A crossed roller bearing, 60 × 90 × 13 mm with a split outer ring, carries a robot joint's output, and this part must hold that outer ring in its housing and seat a 70 × 82 × 5 mm shaft seal. With the bearing's front as datum, the housing's rim stands at 1.5 mm, with a 90 mm bore and eight M4 threads on 102 mm; the turning hub starts at 8 mm and is 94 mm across, at one of the two joints the next link's collar starts at 12 mm outside it, and at the other a turning bore of 118 mm surrounds everything. The joint tilts the bearing with up to 160 N m. Yearly need: 200.

The ring must press on the outer race only and stay round for the seal. It is turned from 6061 tube, which wastes little in the middle, then drilled and anodised.

A spigot of 89.95 mm reaches 1.5 mm into the housing's bore, which centres the seal, and bears on the race. It is shimmed to the measured race, so that the race is really nipped. The seal's seat is 82 mm across and 6 mm deep, with a 1 mm ledge behind it, open to 78 mm so that the inner race turns free.

The flange is 116 mm across and 5.5 mm thick, and ends 1 mm short of the hub. On 102 mm, M4 cap heads pass the hub's rim by 0.5 mm and end 1 mm below the collar. Tilting pulls the worst screw with 4 × 160 / (8 × 0.102) = 784 N, well under its preload.

The model, in FreeCAD:

```python
"""Medium bearing retainer."""

import math
import FreeCAD as App
import Part
from FreeCAD import Vector

FIT = 0.05  # play of a pilot, on the diameter, off the shaft
LEAD = 0.5  # lead-in chamfer
CLEAR = {2: 2.4, 2.5: 2.9, 3: 3.4, 4: 4.5, 5: 5.5, 6: 6.6, 8: 9, 10: 11}
LIP = 1.5  # the housing stands beyond the bearing and centres its retainer


class MEDIUM:
    od = 116
    retainer = 7
    roller = (60, 90, 13)
    seal = (70, 82, 5)
    retainer_m = 4
    retainer_count = 8
    retainer_pcd = 102


def half(*corners):
    """Half the section of a round piece, from corners (diameter, z). A third value chamfers the corner."""
    points = [Vector(c[0] / 2, 0, c[1]) for c in corners]
    marks = []
    for k, (corner, p) in enumerate(zip(corners, points)):
        if len(corner) < 3:
            marks.append(p)
            continue
        size = corner[2]
        a = (points[k - 1] - p).normalize()
        b = (points[(k + 1) % len(points)] - p).normalize()
        marks += [p + a * size, p + b * size]
    return Part.Face(Part.makePolygon(marks + [marks[0]]))


def circle_of(pcd, count, z=0, start=0):
    """Places on a bolt circle."""
    angles = [math.radians(start + 360 * k / count) for k in range(count)]
    return [Vector(pcd / 2 * math.cos(a), pcd / 2 * math.sin(a), z) for a in angles]


def drill(shape, places, d, depth):
    return shape.cut([Part.makeCylinder(d / 2, depth, p, Vector(0, 0, -1)) for p in places])


s = MEDIUM

# retainer and hub are shimmed to the measured rings, so that both nip them
inner = (s.roller[0] + s.roller[1]) / 2 + 3
profile = half((inner, 0), (s.roller[1] - FIT, 0, 0.3), (s.roller[1] - FIT, LIP), (s.od, LIP, LEAD), (s.od, s.retainer, LEAD),
               (s.seal[1], s.retainer, LEAD), (s.seal[1], 1), (inner, 1))
retainer = profile.revolve(Vector(0, 0, 0), Vector(0, 0, 1), 360)
retainer = drill(retainer, circle_of(s.retainer_pcd, s.retainer_count, s.retainer), CLEAR[s.retainer_m], s.retainer)

result = retainer
Part.show(result)
```
